A fret-pressing tool ends in a row of four small feet that bear on the wire. Design one, taking its pivot pin as the datum.

- Pin: 3.42 mm plain diameter, 6.7 mm between head and nut, with about 0.2 mm of end float.
- The pin also passes through a plate 2.85 mm thick, with a 2.7 mm radius round the pin. The plate's lower edge arches up towards the next foot.
- Neighbouring feet hang 11.5 mm away, and each tilts about 2 degrees towards the other on the tightest curve.
- A beam passes as low as 3.1 mm above the pin.
- Fret crowns: 2.4 to 2.8 mm wide, 1.2 to 1.5 mm tall, on boards from 152 mm radius to flat. The next fret may be 10 mm away.
- The foot must find the crown, leave it unmarked and never touch the wood.
- 250 N each, with no yielding at 375 N.
- 8,000 a year.

Fret wire must not be marked, so the foot is brass (C360), which is softer than most wire.

- **Groove:** 1.6 mm radius, 0.7 mm deep. Taken as a circular arc, every crown in the range has a smaller radius, so it centres itself, and the lowest one still keeps the sole 0.5 mm off the wood. The groove carries on round both ends.
- **Body:** 6.5 mm thick, to give the pin its float, and 10.2 mm long. That leaves 1.3 mm to the next foot when level and about 1 mm when both tilt.
- **Slot:** 3.0 mm wide, with a floor 3.2 mm below the pin, 0.5 mm clear of the plate. Its 12.5 mm radius is what a 25 mm cutter leaves when fed straight in.
- **Height:** the sole is 6.3 mm below the pin, which leaves 2.4 mm of metal between slot and groove.

The groove is milled while the blank is solid. Outline, bore and slot follow in one clamping, then the back is faced.

The part in CadQuery (millimetres):

```python
"""Foot."""

import cadquery as cq

FOOT_DROP = 6.3                        # foot pivot to sole
LINK_BORE = 3.5
HOLE_CHAMFER = 0.2                     # clears the fillet under a screw's head
SIDE_PLAY = 0.15                       # in each fork
SMALL_T = 2.85
FOOT_L, FOOT_T, FOOT_R, FOOT_CHAMFER = 10.2, 6.5, 2.7, 0.4
FLOOR_DROP, FLOOR_R = 3.2, 12.5        # the slot's dished floor: depth under the pivot, and radius
GROOVE_R, GROOVE_DEPTH = 1.6, 0.7      # for fret crowns 2.4 to 2.8 wide and 1.2 or more tall
SLOT_W = SMALL_T + SIDE_PLAY
LOBE_X, LOBE_Z = FOOT_L / 2 - FOOT_R, FOOT_R - FOOT_DROP


foot = (
    cq.Workplane("XZ")
    .polyline([(0, 0), (-LOBE_X, LOBE_Z), (LOBE_X, LOBE_Z)])
    .close()
    .offset2D(FOOT_R)
    .extrude(FOOT_T / 2, both=True)
    .faces("|Y")
    .edges()
    .chamfer(FOOT_CHAMFER)
    .faces("<Y")
    .workplane(origin=(0, 0, 0))
    .hole(LINK_BORE)
    .edges("%CIRCLE")
    .edges(cq.selectors.RadiusNthSelector(0))
    .chamfer(HOLE_CHAMFER)
)

slot = (
    cq.Workplane("XZ")
    .center(0, FLOOR_R - FLOOR_DROP)
    .circle(FLOOR_R)
    .extrude(SLOT_W / 2, both=True)
)

# The groove runs along the sole and round both lobes, then straight up into the slot
radius = FOOT_R + GROOVE_R - GROOVE_DEPTH
x, z = LOBE_X + radius, LOBE_Z - radius
track = (
    cq.Workplane("XZ")
    .moveTo(-x, 0)
    .lineTo(-x, LOBE_Z)
    .tangentArcPoint((-LOBE_X, z), relative=False)
    .lineTo(LOBE_X, z)
    .tangentArcPoint((x, LOBE_Z), relative=False)
    .lineTo(x, 0)
)
groove = (
    cq.Workplane(cq.Plane(origin=(-x, 0, 0), xDir=(-1, 0, 0), normal=(0, 0, -1)))
    .circle(GROOVE_R)
    .sweep(track)
)

result = foot.cut(slot).cut(groove)
```
